We need the plate that ties the elevator's tower together at the top: 200 a year. Origin: the lead screw's axis, at the height of the plate's underside; x points to the cassette well.

- Two 10 mm guide rods at y = ±40 reach 5 mm above the underside. The left one, at y = -40, needs 0.6 mm of sideways play, so that the pair can settle to its bushes.
- Screw bearing, 6 x 15 x 5 mm: begins 1 mm below the underside. A lower bearing takes the thrust, so this one must float by 0.3 mm.
- Back wall of the well: M2.5 threads at x = 21.5, y = 0 and ±45. Posts, 10 mm square: M2.5 threads at x = -5.5, y = ±84.
- Sheet cover: lies 5.8 mm above the underside; its lip hangs at x = 25.3.
- Rubber buffers, 18 mm wide, are bonded underneath round the rods.

An overrunning drive can push up against the buffers with an estimated 140 N. A jammed platform pulls the rods forward with 150 N.

Height is the tight size here, so the plate fills all 5.8 mm under the cover. The bearing enters by 4 mm and has 0.3 mm of float above it, which leaves a 1.5 mm rim to keep it in. Its seat is a plain 15 mm bore without a press, so that the bearing can slide.

The right rod has a round 10 mm hole. The left one has a slot 0.6 mm longer, along the line between the rods: it can settle sideways, but is still held from front to back. I mill rod holes and bearing seat in one set-up, because screw and rods must stand parallel.

The cover lies on the plate, so all five M2.5 screws are countersunk. The buffers push at x = 0, close to the posts, so the two post screws take 140 x 21.5 / 27 = 111 N, or 56 N each; the three in the back wall share the other 29 N. Both are little for M2.5.

The outline reaches y = ±89 over the posts and stops at x = 24.5, 0.8 mm behind the cover's lip. The material is 6061, which mills to close bores and is stiff enough at this thickness.

The part in build123d (millimetres):

```python
"""Head plate."""

from collections import namedtuple
from build123d import *

UP = (0, 0, 1)
DOWN = (0, 0, -1)
SIDES = (1, -1)
CUT = Mode.SUBTRACT
LOW = (Align.CENTER, Align.CENTER, Align.MIN)
Ring = namedtuple("Ring", "bore outside width")
M2_5 = 2.5
CLEAR = {2: 2.4, 2.5: 2.9, 3: 3.4, 4: 4.5, 5: 5.5}  # clearance holes
LEAD_IN = 0.5
LIFT_X = -285
ROD_D = 10
LIFT_ROD_Y = 40
ROD_SLOT = (0.6, ROD_D + 0.02)  # the left rod's play in all, along the line between the rods, and the width of its slot
LEAD_BEARING = Ring(6, 15, 5)
LEAD_SHOULDER = 13
LEAD_FLOAT = 0.3
LIFT_BUFFER = 1
BLOCK_W = 26
HEAD_T = 5.8
UPRIGHT_X = -262
UPRIGHT_T = 8
LIP_REBATE = 2.5
UPRIGHT_SCREWS_Y = (71.5, 45, 0, -45, -71.5)
HEAD_SCREW_X = -263.5
POST, POST_X, POST_Y = 10, LIFT_X - 5.5, 84


def pad(x0, x1, y0, y1, z0, z1, r, mode=Mode.ADD, plane=Plane.XY):
    """A block with round corners, in the plane's own coordinates."""
    with BuildSketch(plane.offset(z0)) as outline:
        with Locations(((x0 + x1) / 2, (y0 + y1) / 2)):
            RectangleRounded(abs(x1 - x0), abs(y1 - y0), r)
    extrude(outline.sketch, z1 - z0, dir=plane.z_dir, mode=mode)


def facing(points, way=UP):
    return [Plane(p, z_dir=way).location for p in points]


def level(points, z, x=0, y=0):
    return [(x + p[0], y + p[1], z) for p in points]


def pins(points, way, d, length, mode=Mode.ADD):
    with Locations(*facing(points, way)):
        Cylinder(d / 2, length, align=LOW, mode=mode)


def drill(points, way, d, depth):
    pins(points, way, d, depth, CUT)


def seat(points, way, d, depth):
    """Bores with a lead-in."""
    drill(points, way, d, depth)
    with Locations(*facing(points, way)):
        Cone(d / 2 + LEAD_IN, d / 2, LEAD_IN, align=LOW, mode=CUT)


def slots(points, travel, d, z0, z1, angle=0):
    with BuildSketch(Plane.XY.offset(z0)) as outline:
        with Locations(*[tuple(p[:2]) for p in points]):
            SlotCenterToCenter(travel, d, rotation=angle)
    extrude(outline.sketch, z1 - z0, mode=CUT)


def rod_seats(rods, way, depth):
    """A bore for the right rod of a pair, and a short slot for the left one."""
    fixed, floating = rods
    seat([fixed], way, ROD_D, depth)
    slots([floating], *ROD_SLOT, floating[2], floating[2] + way[2] * depth, 90)


def disc(d, z0, z1, mode=Mode.ADD):
    pins([(0, 0, z0)], UP, d, z1 - z0, mode)


def countersink(points, way, size, depth, tapped=False):
    """Holes for ISO 10642 screws."""
    drill(points, way, size if tapped else CLEAR[size], depth)
    with Locations(*facing(points, way)):
        Cone(1.12 * size, size / 2, 0.62 * size, align=LOW, mode=CUT)


LIFT_RODS = [(LIFT_X, s * LIFT_ROD_Y) for s in SIDES]
POSTS = [(POST_X, s * POST_Y) for s in SIDES]
HEAD_SCREWS = [(HEAD_SCREW_X, y) for y in UPRIGHT_SCREWS_Y[1:-1]]
POST_SIDE = POST_Y + POST / 2

front = UPRIGHT_X + UPRIGHT_T / 2 - LIP_REBATE - LIFT_X
with BuildPart() as head:
    pad(-BLOCK_W / 2, front, -POST_SIDE, POST_SIDE, 0, HEAD_T, 2)
    rod_seats(level(LIFT_RODS, 0, -LIFT_X), UP, HEAD_T)
    seat([(0, 0, 0)], UP, LEAD_BEARING.outside, LEAD_BEARING.width - LIFT_BUFFER + LEAD_FLOAT)
    disc(LEAD_SHOULDER, 0, HEAD_T, CUT)
    countersink(level(HEAD_SCREWS + POSTS, HEAD_T, -LIFT_X), DOWN, M2_5, HEAD_T)

result = head.part
```
